End insulator of a motor stator; it carries the coils' end turns. Datum: stack end face and motor axis.

- Stack: eight poles 11 mm wide, every 45° from 0°; slots between them, from 27.5 to 37 mm out along their middle, must stay open, with 2.8 mm for the needle toward the bore. Film liners lie on the slots' walls and stand 1 mm out of the stack. Holes of 2.5 mm at radius 40, at 22.5° and 157.5°. Moulding and sheet scatter by ±0.22 mm between them.
- Wire: 0.94 mm over enamel, end turns between radii 27 and 37. Ends rise to 9.8 mm above the stack at (35.6, 8.3) and (27.3, -8.3), measured from the motor axis along and across each pole, and must stay put.
- Circuit board: underside at 7.5 mm, 1.6 thick, eight notches 2.3 wide at radius 37.6, midway between poles.
- End cap: hollow from radius 25.2 to 38.8 at its floor, 12 mm up. Keyways 3.6 wide and 5 deep over both holes, to radius 41.8, must clock it to the stack.
- About 105 °C. 40,000 a year.

Glass-filled PA6 of a V0 grade stands the heat and moulds everything in one piece, in a tool that opens along the axis.

A 1.2 mm plate carries two ring walls 7.5 mm high, which hold the end turns and support the board. Rounded saddles 2.2 mm high lead the wire round the pole ends. Each wire end lies in a cleat whose groove narrows from 1.0 to 0.89 mm and pinches it. Eight posts, pointed and 11.4 mm high, line up the board before it reaches the wire ends.

Two round pegs 73.9 mm apart would jam on a scatter of ±0.22 mm. So one is round, 2.45 mm, and the other a diamond, 2.4 across the line between them and 1.8 along it, which gives about ±0.27 mm. A lug over each peg enters the cap's keyway. The round peg's lug is 3.4 mm wide and clocks the cap; the other is 2.9 mm, to leave room for the scatter.

The liners have no such room yet. The plate's windows have the slots' own outline, so far from the round peg an edge can stand about 0.2 mm over a slot, catch the film and keep the plate off the stack. The windows need a 0.3 mm chamfer round their underside, which leads the film in.

The model, in build123d:

```python
"""Insulator."""

from math import cos, radians, sin, tan
from build123d import *

CORE_DRAFT = 3
PIN_DRAFT = 4
EDGE = 0.3
TIP_R = 0.6
POLES = 8
POLE_W = 11
SLOT_BACK = 37
SHOE = 27.5
SLOT_CORNER = 1.2
LINER_MOUTH = 2.8
PLATE_T, SADDLE_H, WALL_H, WALL_DRAFT = 1.2, 2.2, 7.5, 1
INNER_WALL, OUTER_WALL = (25.5, 27), (37.2, 38.7)
POST_R, POST_D, POST_H, POST_TIP = 37.6, 2.4, 11.4, 1.4
LUG_R, LUG_W, LUG_H, LUG_PLAY, PEG_HOLE, PEG_L = 40, 3.4, 4, 0.1, 2.5, 3  # each insulator keys its cap to the stack
DIAMOND, DIAMOND_R, LUG_RELIEF = (2.4, 1.8), 0.5, 0.25  # the second peg, across and along the line of the pegs, and its slimmer lug
WIRE_PITCH = 1
START_ROW, LAYER_ENDS = 8.3, (1, 6, 0)
FIRST_ROW = 27.3
FIRST_LAYER = 6.3
LAST_LAYER = FIRST_LAYER + (len(LAYER_ENDS) - 1) * WIRE_PITCH
START_LEAD, FINISH_LEAD = (FIRST_ROW + START_ROW * WIRE_PITCH, LAST_LAYER), (FIRST_ROW, -LAST_LAYER)
CLEAT_W, CLEAT_L, CLEAT_LIP, CLEAT_GROOVE = 2.8, (2.6, 1.8), 0.2, 1  # the groove narrows to the copper's size and pinches the wire


def slope(angle):
    return tan(radians(angle))


def turned(point, angle):
    """A point of the XY plane, turned about the axis."""
    a = radians(angle)
    return point[0] * cos(a) - point[1] * sin(a), point[0] * sin(a) + point[1] * cos(a)


POLE_ANGLES = [360 / POLES * k for k in range(POLES)]
SLOT_ANGLES = [angle + 180 / POLES for angle in POLE_ANGLES]
LUG_ANGLES = [SLOT_ANGLES[0], SLOT_ANGLES[3]]


def drafted(sketch, start, end, angle):
    """A prism on the sketch that stands at z = start and narrows by the draft angle toward z = end."""
    with BuildPart() as prism:
        extrude(sketch, abs(end - start), dir=(0, 0, 1))
        draft(prism.faces().sort_by(Axis.Z)[1:-1], Plane.XY, angle)
    return Pos(0, 0, start) * (prism.part if end > start else prism.part.mirror(Plane.XY))


def spun(*points):
    """The solid of revolution of a half section of (radius, z) or (radius, z, fillet) points."""
    with BuildPart() as solid:
        with BuildSketch(Plane.XZ) as section:
            Polygon(*[point[:2] for point in points], align=None)
            for r, z, radius in (point for point in points if len(point) == 3):
                fillet(section.vertices().sort_by_distance((r, z, 0))[0], radius)
        revolve(axis=Axis.Z)
    return solid.part


def pin(diameter, start, end, angle=PIN_DRAFT, blind=False):
    """A core pin or stud, of that diameter at z = start and narrower toward z = end; a blind one has a rounded tip."""
    tip = (diameter / 2 - abs(end - start) * slope(angle), end)
    return spun((0, start), (diameter / 2, start), (*tip, TIP_R) if blind else tip, (0, end))


def rounded_box(width, height, radius):
    with BuildSketch() as outline:
        RectangleRounded(width, height, radius)
    return outline.sketch


def open_notch(width, at, reach):
    """A round-ended notch about a point, which runs out that far along Y."""
    with BuildSketch() as outline:
        with Locations((at[0], at[1] + reach / 2)):
            SlotCenterToCenter(abs(reach), width, rotation=90)
    return outline.sketch


def lug_outline(angle, grow=0.0):
    """The outline of a lug at that angle; a negative grow makes it slimmer all round."""
    return Rot(0, 0, angle - 90) * open_notch(LUG_W + 2 * grow, (0, LUG_R), -0.8)


def slot_outline(inset=0.0):
    """The winding slot on the X axis, without its mouth."""
    side = POLE_W / 2 + inset
    edge = lambda x: x * slope(180 / POLES) - side / cos(radians(180 / POLES))
    near, far = SHOE + inset, SLOT_BACK - inset
    with BuildSketch() as outline:
        Polygon((near, -edge(near)), (far, -edge(far)), (far, edge(far)), (near, edge(near)), align=None)
        fillet(outline.vertices(), SLOT_CORNER - inset)
    return outline.sketch


def slot_window():
    """The opening in an insulator's plate over the slot on the X axis."""
    return drafted(slot_outline(), 0, PLATE_T, WALL_DRAFT / 2)


def cleat(lead, length, way):
    """A rib on the wall with a groove, open toward the coil, in which the winder lays a coil end; way is 1 at the outer wall and -1 at the inner."""
    with BuildPart() as rib:
        with Locations((lead[0] + way * (length / 2 - CLEAT_LIP), lead[1])):
            add(drafted(rounded_box(length, CLEAT_W, EDGE), 0, WALL_H, WALL_DRAFT / 2))
    groove = Pos(*lead) * Rot(0, 0, 90 * way) * drafted(open_notch(CLEAT_GROOVE, (0, 0), 1), WALL_H, PLATE_T, WALL_DRAFT / 2)
    return rib.part, groove


def diamond_peg():
    """Relieved toward the round peg, so that it only keeps the insulator from turning about that one."""
    across, along = (size / 2 - DIAMOND_R for size in DIAMOND)
    with BuildSketch() as outline:
        Polygon((across, 0), (0, along), (-across, 0), (0, -along), align=None, rotation=sum(LUG_ANGLES) / 2)
        offset(amount=DIAMOND_R)
    with BuildPart() as peg:
        add(drafted(outline.sketch, 0, -PEG_L, WALL_DRAFT))
        fillet(peg.edges().group_by(Axis.Z)[0], EDGE)
    return peg.part


lean = WALL_H * slope(WALL_DRAFT)
with BuildPart() as insulator:
    with BuildSketch():
        Circle(OUTER_WALL[1])
        Circle(INNER_WALL[0], mode=Mode.SUBTRACT)
    extrude(amount=PLATE_T)
    for inner, outer in (INNER_WALL, OUTER_WALL):
        add(spun((inner, PLATE_T), (outer, PLATE_T), (outer - lean, WALL_H), (inner + lean, WALL_H)))
    # Saddles that carry the wire round the pole ends
    with BuildPart(mode=Mode.PRIVATE) as saddle:
        with BuildSketch(Plane.YZ.offset(INNER_WALL[0] + 0.6)) as section:
            Rectangle(POLE_W - EDGE, SADDLE_H, align=(Align.CENTER, Align.MIN))
            fillet(section.vertices().group_by(Axis.Y)[-1], SADDLE_H - PLATE_T - 0.1)
        extrude(amount=OUTER_WALL[0] - INNER_WALL[0])
    with PolarLocations(0, POLES):
        add(saddle.part)
        for rib, groove in (cleat(FINISH_LEAD, CLEAT_L[0], -1), cleat(START_LEAD, CLEAT_L[1], 1)):
            add(rib)
            add(groove, mode=Mode.SUBTRACT)
    # Pointed posts, which line the connection board up before it reaches the coil ends
    shoulder = POST_H - POST_TIP
    with PolarLocations(POST_R, POLES, start_angle=SLOT_ANGLES[0]):
        add(spun((0, 0), (POST_D / 2, 0), (POST_D / 2 - shoulder * slope(WALL_DRAFT), shoulder), (POST_D / 4, POST_H), (0, POST_H)))
    # Lugs for the cap's keyways, each over a peg that enters the stack. The round peg locates, and its lug clocks the cap;
    # the diamond peg and its lug leave room for the moulding's shrinkage
    pegs = pin(PEG_HOLE - LUG_PLAY / 2, 0, -PEG_L, WALL_DRAFT, blind=True), diamond_peg()
    for angle, peg, relief in zip(LUG_ANGLES, pegs, (0, LUG_RELIEF)):
        add(drafted(lug_outline(angle, -relief), 0, LUG_H, CORE_DRAFT))
        with Locations(turned((LUG_R, 0), angle)):
            add(peg)
    # Windows for the liners, and mouths for the winding needle
    flare = 2 * WALL_H * slope(WALL_DRAFT / 2)
    with PolarLocations(0, POLES, start_angle=SLOT_ANGLES[0]):
        add(slot_window(), mode=Mode.SUBTRACT)
        add(Pos(SHOE, 0) * drafted(rounded_box(8, LINER_MOUTH + flare, 0.6), WALL_H, 0, WALL_DRAFT / 2), mode=Mode.SUBTRACT)

result = insulator.part
```
